The frame that closes the top of a firefighting robot's steel hull and carries its sealed lid. Coordinates: x forward, y from the middle plane, heights from the hull's top edge.

- Hull below: outside x -375 to 470, y ±226; bulkheads at x 110 to 113 and 344 to 347 reach the top edge.
- Lid and gasket above: same length, y ±226, corners of 24 mm radius. M6 screws at y ±213, x -345, -225, -105, 15, 135 and 440; at y ±72, x -360 and 455.
- The water cannon's stand is screwed down with M6 at y ±213, x 225, 290 and 355; up to 2 kN pull on a screw.
- Deck cover: its side panels' inner faces are at y ±229, with M6 screws at x -290, 75 and 400, height 9.
- To pass through from above: drives and their electronics, x -339 to 93; battery, x 129 to 329; fuse gear, x 367 to 432. Widest reach y ±198.
- No water may pass the lid's screws. Quantity: 100 a year.

The screws decide the thickness. An M6 thread 9 mm deep needs room below for the tap and the drill's point, 13.5 mm in all. In 15 mm plate, 1.5 mm stays closed underneath, so a leaking screw can't wet the hull.

I cut the frame in one piece from S235, which welds to the hull. Three hatches, 398 mm wide, let the drives, the battery and the fuse gear through. Between them two 27 mm bars lie over the bulkheads and tie the long sides together. The side lands are 30 mm wide, and the lid's screws run down the middle of the gasket.

The outer edge stands at y ±229, 3 mm proud of the hull's sides. There it meets the cover's panels directly, and six M6 threads, 12 mm deep, are tapped into it. They lie at least 40 mm along from the nearest lid screw, so the holes never meet.

CAD program (build123d, mm):

```python
"""Hull rim."""

import functools
from build123d import *

PITCH = {3: 0.5, 4: 0.7, 5: 0.8, 6: 1, 8: 1.25, 10: 1.5, 12: 1.75, 16: 2}
HULL_REAR = -375
HULL_FRONT = 470
HULL_TOP = 399
RIM_Y = 229
RIM_T = 15
HATCH_Y = 199
HATCHES = [(-345, 97), (124, 334), (361, 440)]
LID_SCREW_Y = 213
LID_SCREWS = ([(x, s * LID_SCREW_Y) for s in (-1, 1) for x in (-345, -225, -105, 15, 135, 440)]
              + [(x, s * 72) for s in (-1, 1) for x in (-360, 455)])
STAND_SCREWS = [(x, s * LID_SCREW_Y) for s in (-1, 1) for x in (225, 290, 355)]
COVER_SCREW_XS, COVER_SCREW_Z = (-290, 75, 400), HULL_TOP + 9


def outline(*corners):
    """A polygon through corners (x, y) or (x, y, corner radius)."""
    turn = sum(a[0] * b[1] - b[0] * a[1] for a, b in zip(corners, corners[1:] + corners[:1]))
    with BuildSketch() as sketch:
        Polygon(*[c[:2] for c in corners[::1 if turn > 0 else -1]], align=None)
        for x, y, radius in (c for c in corners if len(c) == 3):
            fillet(sketch.vertices().sort_by_distance((x, y, 0))[0], radius)
    return sketch.sketch


def half_section(*corners):
    """Half the section of a round piece about Z, through corners (diameter, z) or (diameter, z, chamfer)."""
    spots, points = [Vector(c[0] / 2, c[1]) for c in corners], []
    for k, (corner, here) in enumerate(zip(corners, spots)):
        if len(corner) == 3:
            points += [here + (spots[n % len(spots)] - here).normalized() * corner[2] for n in (k - 1, k + 1)]
        else:
            points.append(here)
    return Plane.XZ * outline(*[(p.X, p.Y) for p in points])


@functools.cache
def tap_room(size, depth):
    core, floor = size - PITCH[size], -depth - 3 * PITCH[size]
    with BuildPart() as part:
        revolve(half_section((0, 0), (size, 0), (size, -depth), (core, -depth), (core, floor), (0, floor - 0.3 * core)))
    return part.part


def tapped(size, depth, places):
    """Drills and taps a blind hole into the part at each place, against the place's z."""
    room = tap_room(size, depth)
    with Locations(*places):
        add(room, mode=Mode.SUBTRACT)


def facing(origin, z_dir, x_dir=None):
    return Plane(origin=origin, x_dir=x_dir, z_dir=z_dir).location


def on_top(points, z):
    return [Pos(x, y, z) for x, y in points]


def lid_face(half_width):
    return outline(*[(x, s * half_width, 24) for x, s in ((HULL_REAR, -1), (HULL_FRONT, -1), (HULL_FRONT, 1), (HULL_REAR, 1))])


def hatch_faces():
    return [outline((x0, -HATCH_Y, 8), (x1, -HATCH_Y, 8), (x1, HATCH_Y, 8), (x0, HATCH_Y, 8)) for x0, x1 in HATCHES]


with BuildPart() as part:
    with BuildSketch():
        add(lid_face(RIM_Y))
        add(hatch_faces(), mode=Mode.SUBTRACT)
    extrude(amount=RIM_T)
    tapped(6, 9, on_top(LID_SCREWS + STAND_SCREWS, RIM_T))  # blind, so that no water passes the gasket
    tapped(6, 12, [facing((x, s * RIM_Y, COVER_SCREW_Z - HULL_TOP), (0, s, 0)) for s in (-1, 1) for x in COVER_SCREW_XS])

result = part.part
```
